- Job: give the thin rim round a drone's hatch a durable socket for a plain 5 mm pin, put in and taken out by hand.
- The rim is 0.8 mm painted aluminium sheet with a 7 mm hole. Datum: the rim's upper face.
- When the lid is shut, its ring lies 5.5 mm above that face.
- The hull behind the hole must stay dry, though rain can reach the rim whenever the lid is open.
- It must not push through or drop into the hull, where it could lie among the wiring.
- Load: hand force only.
- 120 a year, one per aircraft.

Sheet of 0.8 mm is too thin to guide a pin, so the bush brings its own depth. It is turned from C360 brass bar, which cuts cleanly at this size and wears well against a pin.

The knurled shank is 7.08 mm and presses into the 7 mm hole; a 0.3 mm chamfer starts it. A 10 × 1 mm flange stops it at the rim, so it cannot fall through, and leaves 4.5 mm under the closed lid's ring. The shank reaches 5 mm below the face.

The 5.1 mm bore is blind, so water cannot pass through it into the hull. Rain could still creep down the grooves of the knurl, so the shank and the underside of the flange are coated with sealant before the bush is pressed in. This also keeps water out of the joint between brass and aluminium, where it would corrode the sheet. The bore is 3.5 mm deep from the top of the flange, and below the drill point about 1 mm of brass remains. The wall round the bore is also about 1 mm.

The bore is 5.1 mm for the sake of the hand fit: at 5 mm a 5 mm pin would have no play, and pressing the bush in can only tighten the bore. The 0.1 mm of play is more than the 0.08 mm press can take up.

The part in build123d (millimetres):

```python
"""Rim bush."""

from build123d import *

BUSH_D, BUSH_BORE, BUSH_L, BUSH_FLANGE_D, BUSH_FLANGE_T = 7, 5.1, 5, 10, 1  # the bore gives a 5 mm pin 0.1 of play
BUSH_DEEP = 3.5  # blind, so that no rain gets in


def turned(*profile):
    """A solid of revolution about z through points (diameter, z)."""
    with BuildPart() as part:
        with BuildSketch(Plane.XZ):
            with BuildLine():
                Polyline([(d / 2, z) for d, z in profile], close=True)
            make_face()
        revolve(axis=Axis.Z)
    return part.part


BUSH_SHANK_D = BUSH_D + 0.08  # knurled, and pressed in
BUSH_OUTSIDE = ((BUSH_SHANK_D - 0.6, -BUSH_L), (BUSH_SHANK_D, 0.3 - BUSH_L), (BUSH_SHANK_D, 0), (BUSH_FLANGE_D, 0), (BUSH_FLANGE_D, BUSH_FLANGE_T - 0.3),
                (BUSH_FLANGE_D - 0.6, BUSH_FLANGE_T))

with BuildPart() as bush:
    add(turned((0, -BUSH_L), *BUSH_OUTSIDE, (BUSH_BORE, BUSH_FLANGE_T), (BUSH_BORE, BUSH_FLANGE_T - BUSH_DEEP), (0, BUSH_FLANGE_T - BUSH_DEEP - 0.3 * BUSH_BORE)))

result = bush.part
```
